Here is the back half of a toy robot's left upper arm. The origin is the shoulder pivot; x points outward, y backward, z up along the arm, and the halves close at y = 0.

From the body comes a tongue, 7 mm thick and centred on the seam, that turns about y through 70 degrees; the arm must stop it at both ends. With the arm lowered, the tongue's underside lies 10.1 below the pivot and falls 4 degrees toward the body; with it raised, a step on the tongue, 8.5 to 10.1 from the pivot, lies 2.7 degrees below x. The front half's pivot post, 5.2 across, passes the tongue and ends at y 4.6. A friction ring in the tongue's front presses it backward. The front half also has a 2 mm peg at x 8.2, z -14.5, standing 3 past the seam.

Below, the journal of the sleeve that carries the elbow rises from a face at z -24.1, on x 3. It is 8 across, with a 12 mm flange from z -20.6 to -17.3 and a lug 6 wide that reaches 7.7 from its axis, outward at rest. It turns 90 degrees each way; this half stops one end. An 8 x 1.5 O-ring round it brakes it endwise. Loads: 90 N pull along the arm, 15 N at a fingertip 126 away. 60,000 a year.

The tongue is pushed backward, so this half takes the thrust: a solid pad of 11.2 mm stands at y 3.6, 0.1 behind it. A 2 mm screw, sunk from behind, pulls the front's post 1 mm deep into the pad and so fixes both halves at the pivot. A socket of 2.2 on the front's peg keeps them from turning on it. The ends of the tongue's slot are its stops.

At the lower end a cross wall carries the journal. Its half-bore has a radius of 4.15, and the flange rests on top. Under the 90 N pull that is about 59 mm² with the front half, or 1.5 MPa. A recess of 0.7 below leaves 1.1 for the O-ring's 1.5 cord, once the ring has pressed the flange down through its 0.1 of play. The ring is squeezed along the arm, so it doesn't prise the halves apart.

A rib beside the flange meets the lug at 90 degrees. The shell is moulded ABS, 1.4 thick, as light arms sag less.

The part in CadQuery (millimetres):

```python
"""Left upper arm back."""

import math
import cadquery as cq

SWING_TILT = 10                      # degrees by which the tongue rises outward from the body
ARM_SPREAD = 14                      # the arms as they hang
ARM_OFFSET = 3                       # the arm's centre line lies outside the shoulder pivot
SWIVEL_DOWN = 24
SPREAD = (-8, 62)
THIN = 1.4                           # light shells
DRAFT = 1
PLAY = 0.1                           # a side, between mouldings that locate each other
PEG = 2
FAR = 40                             # bosses and ribs run this far, and end in the wall
UPPER_ARM = [(-23.8, -7.1, 13.1, 10.4, 2.5), (-14, -7, 13.1, 10.5, 2.5), (-9, -7.2, 12.9, 10.5, 2.5), (-5, -9, 12.4, 10.5, 2.6), (0, -10.2, 11.3, 10.5, 2.8),
             (3.5, -9.6, 9.8, 10.3, 3), (7, -7.4, 7.4, 9.5, 3), (9.2, -4.3, 4.3, 8, 3), (10, -2, 2, 6.5, 3)]
UPPER_ARM_FLAT = [(15, -14.5), (11.1, -10.6), (10.4, 0), (9.7, 10)]      # the step, and the flat that runs up from it to the slot: x, z
TONGUE_WIDTH = 7
JOURNAL = 8
FLANGE = 12
BEARING_END, FLANGE_END = 3.3, 6.7                 # along that journal
SWIVEL_SEAT = (6, 0.9)               # the O-ring's recess: radius, and depth from z -24; the ring is squeezed along the arm, so that it doesn't prise the halves apart
SWIVEL_LUG = (7.7, 3)
PIVOT_D = 5.2
PAD_R = (3.9, 5.6)
TONGUE_HALF, SLOT_END = 10.1, -3     # half the height of the tongue's neck; the angle at which the upper arm's slot ends
SCREW_D = 2                          # the shoulder's tapping screw
SCREW_SEAT = TONGUE_WIDTH / 2 + PLAY + 1


def polar(r, angle):
    return r * math.cos(math.radians(angle)), r * math.sin(math.radians(angle))


def lean(length, angle=DRAFT):
    return abs(length) * math.tan(math.radians(angle))


def oblong(x0, x1, z0, z1):
    return [(x0, z0), (x1, z0), (x1, z1), (x0, z1)]


def outline(corners, y, inset=0):
    """A closed wire at y through corners (x, z), anticlockwise, drawn in by inset."""
    points, drawn = [cq.Vector(*c) for c in corners], []
    for k, p in enumerate(points):
        a, b = (p - points[k - 1]).normalized(), (points[(k + 1) % len(points)] - p).normalized()
        turn = math.atan2(a.cross(b).z, a.dot(b))
        inward = cq.Vector(-a.y - b.y, a.x + b.x).normalized()
        q = p + inward * (inset / math.cos(turn / 2))
        drawn.append(cq.Vector(q.x, y, q.y))
    return cq.Wire.makePolygon(drawn, close=True)


def prism(corners, y0, y1, draft=DRAFT, inset=0):
    """An outline drawn from y0 to y1; it narrows by draft, or widens if that is negative."""
    wires = [outline(corners, y0, inset), outline(corners, y1, inset + lean(y1 - y0, draft))]
    return cq.Workplane(obj=cq.Solid.makeLoft(wires, True))


def turned(plane, origin, profile):
    """A profile of (radius, h) revolved about the plane's upright axis through origin."""
    return cq.Workplane(plane, origin=origin).polyline(profile).close().revolve(360, (0, 0, 0), (0, 1, 0))


def running(steps):
    """Running totals, from 0."""
    totals = [0]
    for step in steps:
        totals.append(totals[-1] + step)
    return totals


def passed(values, s):
    """How many of the rising values lie at or below s."""
    return sum(v <= s for v in values)


def faired(rows, count):
    """Rows at even steps, on curves that pass through the given ones and never overshoot them."""
    steps = [math.hypot(b[0] - a[0], max(abs(v - u) for u, v in zip(a[1:4], b[1:4]))) for a, b in zip(rows, rows[1:])]
    rates = [[(v - u) / h for u, v in zip(a, b)] for a, b, h in zip(rows, rows[1:], steps)]
    slopes = [rates[0], *([2 * p * q / (p + q) if p * q > 0 else 0 for p, q in zip(a, b)] for a, b in zip(rates, rates[1:])), rates[-1]]
    run, out = running(steps), []
    for i in range(count):
        s = i * run[-1] / (count - 1)
        k = min(passed(run, s), len(steps)) - 1
        t, h = (s - run[k]) / steps[k], steps[k]
        out.append([(1 + 2 * t) * (1 - t) ** 2 * a + t * (1 - t) ** 2 * h * p + t * t * (3 - 2 * t) * b + t * t * (t - 1) * h * q
                    for a, b, p, q in zip(rows[k], rows[k + 1], slopes[k], slopes[k + 1])])
    return out


def arch(half, high, n):
    """Thirteen points (across, height) at even steps over half a superellipse whose flanks have draft."""
    turns = [k * math.pi / 200 for k in range(201)]
    rise = [abs(math.sin(t)) ** (2 / n) if 0 < k < 200 else 0 for k, t in enumerate(turns)]
    fine = [cq.Vector((half - lean(high * r, 1.5)) * math.copysign(abs(math.cos(t)) ** (2 / n), math.cos(t)), high * r) for t, r in zip(turns, rise)]
    run = running((b - a).Length for a, b in zip(fine, fine[1:]))
    points = [fine[0]]
    for k in range(1, 12):
        s = run[-1] * k / 12
        i = passed(run, s) - 1
        points.append(fine[i] + (fine[i + 1] - fine[i]) * ((s - run[i]) / (run[i + 1] - run[i])))
    return [*points, fine[-1]], run[-1] / 12


def rounded(at, half, high, n):
    """A section in one curve; at(across, height) places its points."""
    points, step = arch(half, high, n)
    ways = [(at(-lean(1, 1.5), way) - at(0, 0)) * step for way in (1, -1)]
    return cq.Edge.makeSpline([at(p.x, p.y) for p in points], tangents=ways, parameters=list(range(13)), scale=False)


def skin(rows, inset=0, count=22):
    """Half a sculpted body, lofted up through rows, behind its parting plane and inset under the surface.
    It reaches a little past the parting, and its two flat ends have draft."""
    fine, past = faired(rows, 200), 0.2 + 0.3 * inset
    levels = [r[0] for r in fine]

    def row(z):
        k = min(max(passed(levels, z), 1), len(fine) - 1)
        t = min(max((z - levels[k - 1]) / (levels[k] - levels[k - 1]), 0), 1)
        return [a + (b - a) * t for a, b in zip(fine[k - 1], fine[k])]

    sections, low, top = [], levels[0], levels[-1]
    for level, *_ in faired(rows, count):
        share = (level - low) / (top - low)
        z = level + inset * (1 - 2 * share)
        ball = [(row(z + dz), depth) for dz, depth in (polar(inset, a) for a in range(0, 181, 6))]
        u0, u1, high = -min(-r[1] - d for r, d in ball), min(r[2] - d for r, d in ball), min(r[3] - d for r, d in ball)
        tip = lean(1) * (1 - 2 * share)
        base = cq.Vector((u0 + u1) / 2, -past, z - tip * past)
        curve = rounded(lambda u, h: base + cq.Vector(u, h, tip * h), (u1 - u0) / 2, high + past, row(z)[4])
        sections.append(cq.Wire.assembleEdges([curve, cq.Edge.makeLine(curve.endPoint(), curve.startPoint())]))
    return cq.Workplane(obj=cq.Solid.makeLoft(sections))


def upper_arm_body(inset=0):
    corners = [*UPPER_ARM_FLAT[::-1], (UPPER_ARM_FLAT[0][0], UPPER_ARM_FLAT[-1][1])]
    flat = prism(corners, -2, 14, -DRAFT, -inset)
    return skin(UPPER_ARM, inset, 26).cut(flat)


# The slot for the shoulder link
tilt = math.radians(SWING_TILT - ARM_SPREAD - SPREAD[0])
neck = TONGUE_HALF + 0.05
sill = [(x * math.cos(tilt) + neck * math.sin(tilt), x * math.sin(tilt) - neck * math.cos(tilt)) for x in (-14, 0)]
slot = prism([*sill, polar(5, SLOT_END), polar(14, SLOT_END), (14, 14), (-14, 14)], -1, TONGUE_WIDTH / 2 + PLAY)

# The seat of a friction O-ring, and behind it the bearing of the swivel's journal
seat_r, depth = SWIVEL_SEAT
bearing = JOURNAL / 2 + 0.15
journal_bore = turned("XZ", (ARM_OFFSET, 0, -SWIVEL_DOWN), [
    (0, -1), (seat_r, -1), (seat_r, depth), (bearing, depth + 0.1), (bearing, BEARING_END + 0.2), (0, BEARING_END + 0.2)])

# The room for the screw's head and shank, and the pilot that the boss's tip enters
well_r, hole, pilot = (2.1 * SCREW_D + 0.1) / 2, SCREW_D / 2 + 0.15, PIVOT_D / 2 + PLAY
mouth, head, end = SCREW_SEAT - 1.3, SCREW_SEAT + THIN, SCREW_SEAT + FAR + 10
recess = turned("XY", (0, 0, 0), [
    (0, mouth), (pilot + 0.15, mouth), (pilot, SCREW_SEAT), (hole, SCREW_SEAT),
    (hole, head), (well_r, head), (well_r + lean(FAR + 10, 0.6), end), (0, end)])

# What the tongue and its O-ring bear on
tip = TONGUE_WIDTH / 2 + PLAY
pad = turned("XY", (0, 0, 0), [(0, tip), (PAD_R[1], tip), (PAD_R[1] + lean(12 - tip, 0.6), 12), (0, 12)])

# The bearing's floor, and the swivel's stop
floor = BEARING_END - SWIVEL_DOWN
floor_rib = prism(oblong(-12, 18, -26, floor), 0, FAR, -0.6)
flange_room = cq.Workplane("XY", origin=(ARM_OFFSET, 0, -30)).circle((FLANGE + 0.4) / 2).extrude(30)
stop = prism(oblong(-12, ARM_OFFSET - SWIVEL_LUG[1] - 0.12, floor - 1, FLANGE_END - SWIVEL_DOWN), 0, FAR, -0.6).cut(flange_room)

# The socket of a locating peg
socket_r = PEG / 2 + PLAY
socket = turned("XY", (ARM_OFFSET + 5.2, 0, -14.5), [
    (socket_r, 0), (socket_r + 1.05, 0), (socket_r + 1.05 + lean(FAR, 0.6), FAR), (socket_r - lean(FAR, 0.55), FAR)])

# The hollow leaves the fittings standing in it
room = upper_arm_body(THIN).cut(pad).cut(floor_rib).cut(stop).cut(socket)
beyond = cq.Workplane("XY").box(400, 200, 400).translate((0, -100, 0))

result = upper_arm_body().cut(room).cut(beyond).cut(slot).cut(journal_bore).cut(recess)
```
